Two push rods move a robot's thigh, and this is the piece they push on. It also holds the front bearing of the hip's sideways axis.

Origin at the hip's centre: x sideways, y to the rear, z up. The thigh's top is at z = -50, with M8 threads at (±33, -77) and 4 mm reamed holes at (±41, -68). The bearing, 17 x 35 x 10, lies on the y axis from y = -62 forward and goes in from the rear; the hip's cross moves behind y = -62. Its pin has a 22 head that ends at y = -74.5 and must be reached from the front.

The rods' ball joints are centred at (±73, -90, 45). With a washer each needs a flat face at x = ±59 and an M10 thread. A cover closes the front at y = -100, with M3 screws at (±35, 17).

Each rod pushes or pulls up to 2.7 kN. Twenty a year, indoors.

Both rods can pull together, so 5.4 kN has to reach the thigh through a block only 38 mm deep. I mill it from 7075-T6 in one piece, with no joint between horns and bearing.

The foot is 92 wide and sits on the thigh. Two M8 screws hold it, through 35 mm of metal, with counterbores open to the top for a long key. Two dowels fix its place, because the thigh's other bearing has to line up with this one.

From the foot the block widens upward into two horns, 118 across their faces, with M10 threads 16.5 deep. Between them the top dips in a wide curve that leaves about 18 mm above the bearing.

The bearing's seat is 35 and 10 deep, open to the rear. A 30 hole goes on to the front: it leaves a 2.5 lip as the bearing's stop and lets the pin and its key through. Two M3 threads take the cover.

The model, in CadQuery:

```python
"""Hip lever. The front of the thigh's roll fork, with a horn for each rod."""

import cadquery as cq

PIVOT_SEAT = 35
PIVOT_W = 10
DOWEL, DOWEL_PLAY = {4: 10, 6: 12}, 0.02    # pins ISO 2338 and their lengths; the holes are reamed
HARD_WASHER = {8: (16, 8.4, 1.6), 10: (20, 10.5, 2)}   # ISO 7089, 300 HV, under the rod ends' balls
METRIC = {3: (0.5, 3.4, 6.5, 5.5, 2.5), 4: (0.7, 4.5, 7.5, 7, 3), 5: (0.8, 5.5, 9.5, 8.5, 4),
          6: (1, 6.6, 11, 10, 5), 8: (1.25, 9, 14, 13, 6), 10: (1.5, 11, 17, 16, 8)}


def tap(body, workplane, points, m, depth):
    """A thread at its major diameter; a blind one is drilled three pitches deeper."""
    pitch = METRIC[m][0]
    return (body.copyWorkplane(workplane).pushPoints(points)
            .cboreHole(m - pitch, m, depth, depth + 3 * pitch))


HIP_END_HALF = 12
ROD_X = 73
LEVER = (-90, 45)                           # y, z of the rod ends on the thigh
CROSS_Y, THIGH_TOP = (-62, 36), -50

THIGH_X = 46
LEVER_FRONT = -100
LEVER_SCREWS = [(x, -77) for x in (-33, 33)]
LEVER_DOWELS = [(x, -68) for x in (41, -41)]
HIP_CAP_SCREWS = [(x, 17) for x in (-35, 35)]

end = ROD_X - HIP_END_HALF - HARD_WASHER[10][2]
back = CROSS_Y[0]


def corner(x, z):
    """Selects the edge along Y at (x, z)."""
    return cq.selectors.BoxSelector((x - 1, LEVER_FRONT, z - 1), (x + 1, back, z + 1))


# The front view, with its horns
right = [(THIGH_X, THIGH_TOP), (THIGH_X, -2), (end, 26), (end, 56), (48, 56), (0, 30)]
left = [(-x, z) for x, z in reversed(right) if x]
front = (
    cq.Workplane("XZ", origin=(0, back, 0))
    .polyline(right + left).close()
    .extrude(back - LEVER_FRONT)
)
front = front.edges("|Y").edges(corner(THIGH_X, -2) + corner(-THIGH_X, -2)).fillet(20)
front = front.edges("|Y").edges(corner(end, 26) + corner(-end, 26)).fillet(6)
front = front.edges("|Y").edges(corner(48, 56) + corner(-48, 56)).fillet(6)
front = front.edges("|Y").edges(corner(0, 30)).fillet(40)

# The side view
side = (
    cq.Workplane("YZ")
    .polyline([(back, THIGH_TOP), (back, 36), (-82, 56), (LEVER_FRONT, 56),
               (LEVER_FRONT, -34), (-90, THIGH_TOP)]).close()
    .extrude(end, both=True)
    .edges("|X").edges("<Y").edges(">Z").fillet(8)
)
body = front.intersect(side)

# The seat of the pivot's bearing, open toward the inner piece, with a lip behind it
body = (
    body.faces(">Y").workplane(origin=(0, back, 0))
    .pushPoints([(0, 0)]).cboreHole(30, PIVOT_SEAT, PIVOT_W)
)
body = body.edges(cq.selectors.BoxSelector((-1, back - 0.1, -1), (1, back + 0.1, 1))).chamfer(0.5)

# A clearance hole under each screw head, and a counterbore over it
_, clear, bore, *_ = METRIC[8]
body = (
    body.copyWorkplane(cq.Workplane("XY", origin=(0, 0, THIGH_TOP + 35 + 80)))
    .pushPoints(LEVER_SCREWS).cboreHole(clear, bore, 80)
)

# Reamed holes for one half of each dowel
body = (
    body.copyWorkplane(cq.Workplane("XY", origin=(0, 0, THIGH_TOP)))
    .pushPoints(LEVER_DOWELS).circle((4 + DOWEL_PLAY) / 2).cutBlind(DOWEL[4] / 2 + 1)
)

# Threads for the rod ends and the cap's screws
body = tap(body, cq.Workplane("YZ", origin=(end, *LEVER)), [(0, 0)], 10, 16.5)
body = tap(body, cq.Workplane("ZY", origin=(-end, *LEVER)), [(0, 0)], 10, 16.5)
body = tap(body, cq.Workplane("XZ", origin=(0, LEVER_FRONT, 0)), HIP_CAP_SCREWS, 3, 8)

result = body
```
